- Closes the underside of a pool cleaner's body, lets dirty water in and carries the filter bag; staff remove it by hand.
- Datum: middle of its underside, z up. Millimetres.
- Body opening: 288 x 185.4, corner radius 4. Ledges along the long sides reach in to y ±89.3 at z 6.4.
- Four turning catches on M4 screws at (±135, ±24), 12 wide, with tails that reach 18 from the screw.
- Two suction nozzles, 130.2 x 41.2 outside, slide upright at (-44, 60) and (44, -60). Each has two M4 screws, 45 to either side of its centre, at y 25 and y -25.
- Over each nozzle a flap, 133 wide, hinges on a 2.5 rod at y ±82.5, z 14.8.
- Bag: 1 mm felt, hem with a 4 mm elastic cord. Two 3.8 wire frames stand at (±119, ±82).
- Up to 120 N of water when lifted.
- Chlorine, sun; 3,000 a year.

So many seats on one plate call for a moulding, and ASA stands the sun when the cleaner lies on deck.

The plate is 287.4 x 184 x 3 mm, which drops into the opening with 0.3 mm a side at the ends. A 248 x 175 rim rises to z 13. It stiffens the plate against the water's weight, and the bag's corded hem stretches round it. The ledges pinch the cord along the sides; a low fence beyond each end of the rim squeezes it there by 0.6 mm.

Collars round both ports guide the nozzles and end at z 11, where the flaps close on them. Ears beside them carry the hinge rods. Four sockets, 3.76 mm across, grip the 3.8 mm wire feet.

Each catch has a pocket for its nut, and stops a quarter turn apart. With four, 120 N is 30 N each.

The mould parts at the top of the plate. The hinge holes lie across its draw and are drilled in a jig.

CAD program (FreeCAD, mm):

```python
"""Bottom lid. The origin lies 25 below the middle of its underside: z here is the brief's z plus 25."""

import math
import FreeCAD as App
import Part
from FreeCAD import Vector

WALL = 3
SEAT_DRAFT = 0.6
M4_HOLE = 4.5
TAB_X, TAB_Y = 135, 24
PRESS = 0.04
LID_Z, LID_TOP, LID_HALF, RIM_HALF, RIM_TOP, RIM_WALL = 25, 28, (143.7, 92), (124, 87.5), 38, 2.3
PORT = (-44, 60)
PORT_SIZE = (127, 38)
PORT_TOP = 36
INTAKE_WALL = 1.6
FLAP_Y = 82.5
FLAP_Z = 39.8
EAR_X = 67
FLAP_ROD_HOLE = 2.6
SLIDE_SCREW_X = 45
SLIDE_SCREW_Y = 25
TAB_WIDTH = 12
TAB_TAIL = 18
TAB_STOP = 2.4
BAG_THICKNESS = 1
HOOP_X = 119
HOOP_Y = 82
HOOP_D = 3.8
HEM_GRIP, CORD_D, CORD_SQUEEZE, FENCE_TOP = 0.2, 4, 0.6, 34  # the bag's hem and its elastic cord
ORIGIN = Vector(0, 0, 0)
Z_AXIS = Vector(0, 0, 1)
SIGNS = (-1, 1)


def tan(degrees):
    return math.tan(math.radians(degrees))


def outline(half_x, half_y, radius, z):
    """A level rectangle around the z axis, with round corners if it has a radius."""
    if not radius:
        corners = [(-half_x, -half_y), (half_x, -half_y), (half_x, half_y), (-half_x, half_y)]
        return Part.makePolygon([Vector(x, y, z) for x, y in corners + corners[:1]])
    x, y = half_x - radius, half_y - radius
    return Part.Wire([
        Part.makeLine(Vector(half_x, -y, z), Vector(half_x, y, z)),
        Part.makeCircle(radius, Vector(x, y, z), Z_AXIS, 0, 90),
        Part.makeLine(Vector(x, half_y, z), Vector(-x, half_y, z)),
        Part.makeCircle(radius, Vector(-x, y, z), Z_AXIS, 90, 180),
        Part.makeLine(Vector(-half_x, y, z), Vector(-half_x, -y, z)),
        Part.makeCircle(radius, Vector(-x, -y, z), Z_AXIS, 180, 270),
        Part.makeLine(Vector(-x, -half_y, z), Vector(x, -half_y, z)),
        Part.makeCircle(radius, Vector(x, -y, z), Z_AXIS, 270, 360),
    ])


def boss(d, length, base, way=1, angle=SEAT_DRAFT):
    """A drafted round boss, d across at its root."""
    return Part.makeCone(d / 2, d / 2 - length * tan(angle), length, base, Vector(0, 0, way))


def drafted(half_x, half_y, radius, z, height, angle=SEAT_DRAFT):
    """A block that goes up or down from z, narrowing by the angle as it goes."""
    inset = abs(height) * tan(angle)
    end_radius = radius - inset if radius else 0
    root = outline(half_x, half_y, radius, z)
    end = outline(half_x - inset, half_y - inset, end_radius, z + height)
    return Part.makeLoft([root, end], True, True)


def rib(a, b, width, z, height):
    length = math.hypot(b[0] - a[0], b[1] - a[1])
    turn = math.degrees(math.atan2(b[1] - a[1], b[0] - a[0]))
    middle = Vector((a[0] + b[0]) / 2, (a[1] + b[1]) / 2, 0)
    return drafted(length / 2, width / 2, 0, z, height).rotated(ORIGIN, Z_AXIS, turn).translated(middle)


def both_ends(shapes):
    """The shapes, and the same shapes half a turn around the z axis."""
    return [shape.rotated(ORIGIN, Z_AXIS, turn) for turn in (0, 180) for shape in shapes]


BAG_HALF = tuple(half - HEM_GRIP for half in RIM_HALF)  # inside the bag
CORD_HALF = tuple(half + BAG_THICKNESS + CORD_D / 2 - 0.1 for half in BAG_HALF)
HOOP_FOOT = LID_TOP + 0.5
TABS = [Vector(TAB_X, s * TAB_Y, LID_Z) for s in SIGNS]
INTAKE_HALF = tuple(size / 2 + INTAKE_WALL for size in PORT_SIZE)
SLIDE_SCREWS = [(s * SLIDE_SCREW_X, SLIDE_SCREW_Y) for s in SIGNS]


def lid_moulding():
    (half_x, half_y), rise = INTAKE_HALF, PORT_TOP - LID_TOP
    fence = CORD_HALF[0] + CORD_D / 2 - CORD_SQUEEZE + 1

    plate = drafted(*LID_HALF, 4, LID_TOP, LID_Z - LID_TOP)
    rim = drafted(*RIM_HALF, 1, LID_TOP, RIM_TOP - LID_TOP)
    fences = [rib((s * fence, -RIM_HALF[1]), (s * fence, RIM_HALF[1]), 2, LID_TOP, FENCE_TOP - LID_TOP) for s in SIGNS]
    inside = drafted(RIM_HALF[0] - RIM_WALL + 0.1, RIM_HALF[1] - RIM_WALL + 0.1, 1, RIM_TOP, LID_TOP - RIM_TOP)
    lid = plate.fuse([rim] + fences).cut(inside).removeSplitter()

    added = [rib((-RIM_HALF[0] + 1, 0), (RIM_HALF[0] - 1, 0), 2, LID_TOP, 7)]
    removed = []

    intake = Vector(PORT[0], PORT[1], 0)
    added += both_ends([drafted(half_x + RIM_WALL, half_y + RIM_WALL, 3, LID_TOP, rise).translated(intake)])
    removed += both_ends([drafted(half_x + 0.2, half_y + 0.2, 2.2, LID_Z, PORT_TOP - LID_Z).translated(intake)])
    for s in SIGNS:  # ears of the flap's hinge
        x = PORT[0] + s * (EAR_X + 1.5)
        added += both_ends([rib((x, FLAP_Y - 4.5), (x, FLAP_Y + 4.3), WALL, LID_TOP, FLAP_Z + 4 - LID_TOP)])
    for x, y in SLIDE_SCREWS:
        removed += both_ends([Part.makeCylinder(M4_HOLE / 2, WALL, Vector(PORT[0] + x, y, LID_Z))])

    for a in SIGNS:
        for b in SIGNS:
            top = Vector(a * HOOP_X, b * HOOP_Y, RIM_TOP)
            added.append(boss(7.6, RIM_TOP - LID_TOP + 0.5, top, -1, -SEAT_DRAFT))
            removed.append(Part.makeCylinder((HOOP_D - PRESS) / 2, RIM_TOP - HOOP_FOOT, top, Vector(0, 0, -1)))

    for tab in TABS:
        seat = tab + Vector(0, 0, WALL)  # the nut's pocket
        added += both_ends([boss(11, 2.8, seat)])
        removed += both_ends([
            plain_nut(NUTS[4][0] + 0.06, 2.8).translated(seat),
            Part.makeCylinder(M4_HOLE / 2, WALL, tab),
        ])
        for turn, s in ((0, 1), (90, -1)):  # stops
            corner = Vector(-TAB_TAIL / 2 - 3, s * (TAB_WIDTH + TAB_STOP) / 2 - TAB_STOP / 2, -2.5)
            stop = Part.makeBox(6, TAB_STOP, 2.5, corner)
            added += both_ends([stop.rotated(ORIGIN, Z_AXIS, turn).translated(tab)])

    return lid.fuse(added).removeSplitter().cut(removed)


def hinge_holes():
    return both_ends([
        Part.makeCylinder(
            FLAP_ROD_HOLE / 2, WALL + 0.2, Vector(PORT[0] + s * (EAR_X + WALL), FLAP_Y, FLAP_Z), Vector(-s, 0, 0)
        )
        for s in SIGNS
    ])


NUTS = {4: (7, 3.2, 5), 5: (8, 4.7, 6.2), 6: (10, 5.2, 7), 8: (13, 6.8, 9.2)}


def plain_nut(flats, height):
    radius = flats / 2 / math.cos(math.radians(30))
    corners = [
        Vector(radius * math.cos(math.radians(60 * i)), radius * math.sin(math.radians(60 * i)), 0) for i in range(6)
    ]
    return Part.Face(Part.makePolygon(corners + corners[:1])).extrude(Vector(0, 0, height))


result = lid_moulding().cut(hinge_holes()).removeSplitter()
Part.show(result)
```
